One hundred of these sheets make up the 50.8 mm long core that carries a servo motor's magnets and returns their flux, so two million are needed a year. The core slides on an 18.04 mm shaft with a groove 3 mm wide whose floor is 7.8 mm from the axis, and passes on 4.74 Nm; outside sit ten glued magnets, each a 30° arc of 12.8 mm inner radius, evenly spaced, with one centred 15° from the groove. The flux in the core is steady at up to 6000 rpm, the end rings have recesses 23 mm across and 0.4 deep, and the sheets must reach assembly as one counted pack.

Steady flux causes little loss, so an ordinary 0.5 mm grade, M400-50A, will do, and thicker sheet means fewer strokes. Stamping suits two million pieces.

The ring is 25.6 mm outside and 18.1 in the bore. If the gap field is 0.8 T, half a magnet's flux, 8.1 × 0.8 / 2, passes 3.75 mm of steel at about 0.9 T, well below saturation.

A 2.94 mm tab reaches in to a radius of 8.0 and keys each sheet in the groove. Peak torque presses on the tabs with 4740 / 8.5 = 560 N over some 36 mm², or 16 MPa. Ten ribs, 1.2 mm wide and 0.7 high, fill the 1.34 mm gaps between magnets and space them for gluing.

Five pegs of 1.2 mm, sheared through half the thickness, press each sheet onto the last in the die. They end at a radius of 11.3 mm, inside the end rings' recesses. If every sheet had pegs, the first of each pack would lock onto the pack before it, and no counted pack would come out. So the first sheet of every hundred has 1.2 mm holes right through at the five spots. Ahead of the peg punches, the die has five piercing punches that a counter brings into play once in a hundred strokes. The second sheet's pegs grip in these holes as in any pit, and reach only halfway through, so none stands out of a finished pack and the recesses are spare room.

The model, in build123d:

```python
"""Rotor lamination."""

import math
from build123d import *

interlock_d, interlock_rise, interlock_grip = 1.2, 0.5, 0.02  # pegs, sheared through half the thickness: the die presses each sheet onto the last; the first of each pack has through holes instead
ring_bore = 18
core_bore = 18.1
core_d = 25.6
spline_w, spline_depth = 3, 1.2  # groove that keys the rotor sheets
poles = 10
pole_rib_w = 1.2
pole_rib_h = 0.7
pole_offset = -15  # degrees from the tab to the nearest magnet's centre: clockwise, seen from the pegs' side
rotor_sheet_t = 0.5
rotor_interlock_radius = 10.7
first_of_pack = False  # True draws the first sheet of every hundred, False the other 99
UP = (Align.CENTER, Align.CENTER, Align.MIN)


def polar(radius, angle):
    return radius * math.cos(math.radians(angle)), radius * math.sin(math.radians(angle))


rotor_interlocks = [polar(rotor_interlock_radius, pole_offset + 360 * k / poles) for k in range(1, poles, 2)]


def rotor_outline():
    with BuildSketch() as outline:
        Circle(core_d / 2)
        with PolarLocations(core_d / 2, poles, pole_offset + 180 / poles):  # ribs space the magnets
            RectangleRounded(2 * pole_rib_h, pole_rib_w, 0.3)
        Circle(core_bore / 2, mode=Mode.SUBTRACT)
        with Locations((ring_bore / 2 + 0.2, 0)):  # tab in the shaft's groove
            RectangleRounded(2 * spline_depth, spline_w - 0.06, 0.3)
    return outline.sketch


outline = rotor_outline()
thickness = rotor_sheet_t
spots = rotor_interlocks

with BuildPart() as sheet:
    extrude(outline, amount=thickness)
    with Locations(*spots):
        if first_of_pack:  # no pegs, so that it doesn't lock onto the pack before
            Cylinder(interlock_d / 2, thickness, align=UP, mode=Mode.SUBTRACT)
        else:
            Cylinder(interlock_d / 2, interlock_rise * thickness, align=UP, mode=Mode.SUBTRACT)
            with Locations((0, 0, thickness)):
                Cylinder((interlock_d + interlock_grip) / 2, interlock_rise * thickness, align=UP)

result = sheet.part
```
